Inside each side of a small aircraft's wooden body, a rail ties five frames together, supports the wing and takes the launch pins; 120 are needed a year. With x aft from the wing's root leading edge and z up from its chord line, the frames' front faces are at x −410, −187, −8, 170 and 273, each 4 mm thick with a notch 4 mm deep from z −42 up, to −25 in the first three, and the wing's underside follows the corners (12, −10) and (56, −13), rounded at 22 and 360 mm, then runs straight to (294, 0). Two 8 mm pins at x 75 and 267, z −30, push forward with 800 N shared between both rails, a 12 mm plate at z −34 to −22 has tenons at x 94 to 116 and 132 to 154, and a removable 4 mm battery gate has its ears at x −295.5, z −30.

The worst case is one pin taking the whole launch: 400 N on each rail. In 4 mm plywood that bears on 8 × 4 = 32 mm², or 12.5 MPa. The push is forward, into long wood, so the 5.6 mm left behind the rear hole is enough.

I cut the rail in one 687 mm length, by laser, so that pins, wing and gate all take their places from the same edge. Ahead of the wing it is a plain strip 17 mm high. From x −3 it rises to meet the wing, and its upper edge follows the underside as a saddle with 0.1 mm for paint.

The plate's tenons go through closed mortises, with about 8 mm of wood below them and more above. The gate's notch is open at the top, 5 mm deep and 4.5 mm wide, so that the gate lifts out by hand. The rail is flat and can be turned over for the other side.

CAD program (OpenSCAD, mm):

```openscad
// Side rail, drawn flat as the starboard one: x runs aft from the wing's leading edge,
// y up from its chord line (the brief's z), and z inboard through the plywood.

$fn = 96;

POD_PLY = 4;
HEAVY_PLY = 12;
GLUE = 0.1;  // bond line
ROOT_CHORD = 287;
WING_RUNOUT = 7.4;  // a sharp trailing edge would lie this much further aft
WING_CORNERS = [[1, 0], [0.63, 0.063], [0.19, 0.079], [0.04, 0.046], [-0.007, -0.005], [0.04, -0.035], [0.19, -0.045], [1, 0]];
WING_RADII = [1100, 170, 28, 5, 22, 360];
POD_X = [-420, 289];
POD_HALF = [61, 75];
FRAMES_X = [-410, 273];  // the first and the last
RAIL_Z = [-42, -25];
NUT_PLATE = HEAVY_PLY;
NUT_PLATE_Z = -34;
NUT_PLATE_TENONS = [[94, 116], [132, 154]];
LAUNCH_X = [75, 267];
LAUNCH_Z = -30;
LAUNCH_PIN = 8;  // diameter
BATTERY_X = -384;
BATTERY = 176;  // length
STOP_GAP = 0.5;
GATE_EAR = 5;
GATE_PLAY = 0.25;
ARC_STEPS = 24;

start = FRAMES_X[0] + GLUE;
end = FRAMES_X[1] + POD_PLY - GLUE * 2 + 0;
sharp = ROOT_CHORD + WING_RUNOUT;
slope = (POD_HALF[1] - POD_HALF[0]) / (POD_X[1] - POD_X[0]);
GATE_X = BATTERY_X + BATTERY / 2 + STOP_GAP;
gate = GATE_X * sqrt(1 + slope * slope) - GLUE;  // measured along the pod's side

function heading(a, b) = atan2(b.y - a.y, b.x - a.x);
function left(angle) = [-sin(angle), cos(angle)];

// Points along corners that all turn left, which are rounded by radii; moved to the left by inset.
function chain(corners, radii, inset = 0) =
    let (
        last = len(corners) - 1,
        ways = [for (k = [0 : last - 1]) heading(corners[k], corners[k + 1])]
    )
    [
        corners[0] + left(ways[0]) * inset,
        for (k = [0 : len(radii) - 1])
            let (
                r = radii[k],
                turn = ways[k + 1] - ways[k],
                way = [cos(ways[k]), sin(ways[k])],
                centre = corners[k + 1] - way * r * tan(turn / 2) + left(ways[k]) * r
            )
            for (i = [0 : ARC_STEPS])
                centre + left(ways[k] + turn * i / ARC_STEPS) * (inset - r),
        corners[last] + left(ways[last - 1]) * inset
    ];

module box(x0, x1, y0, y1) {
    translate([x0, y0]) square([x1 - x0, y1 - y0]);
}

// What the wing takes out of the pod's side.
module saddle(gap) {
    underside = [for (k = [5 : 7]) WING_CORNERS[k] * sharp];
    polygon(concat(
        chain(concat([[-1, 60], [-1, -5]], underside), [3, 15, WING_RADII[5]], -gap),
        [[sharp, 60]]
    ));
}

linear_extrude(POD_PLY)
    difference() {
        polygon([
            [start, RAIL_Z[0]], [end, RAIL_Z[0]], [end, 0],
            [24, 0], [-3, RAIL_Z[1]], [start, RAIL_Z[1]]
        ]);
        saddle(GLUE);
        for (t = NUT_PLATE_TENONS)
            box(t[0] - GLUE, t[1] + GLUE, NUT_PLATE_Z - GLUE, NUT_PLATE_Z + NUT_PLATE + GLUE);
        translate([gate, 0])
            box(-GATE_PLAY, POD_PLY + GATE_PLAY, RAIL_Z[1] - GATE_EAR, 0);
        for (x = LAUNCH_X)
            translate([x, LAUNCH_Z]) circle(LAUNCH_PIN / 2 + 1.5 * GLUE);
    }
```
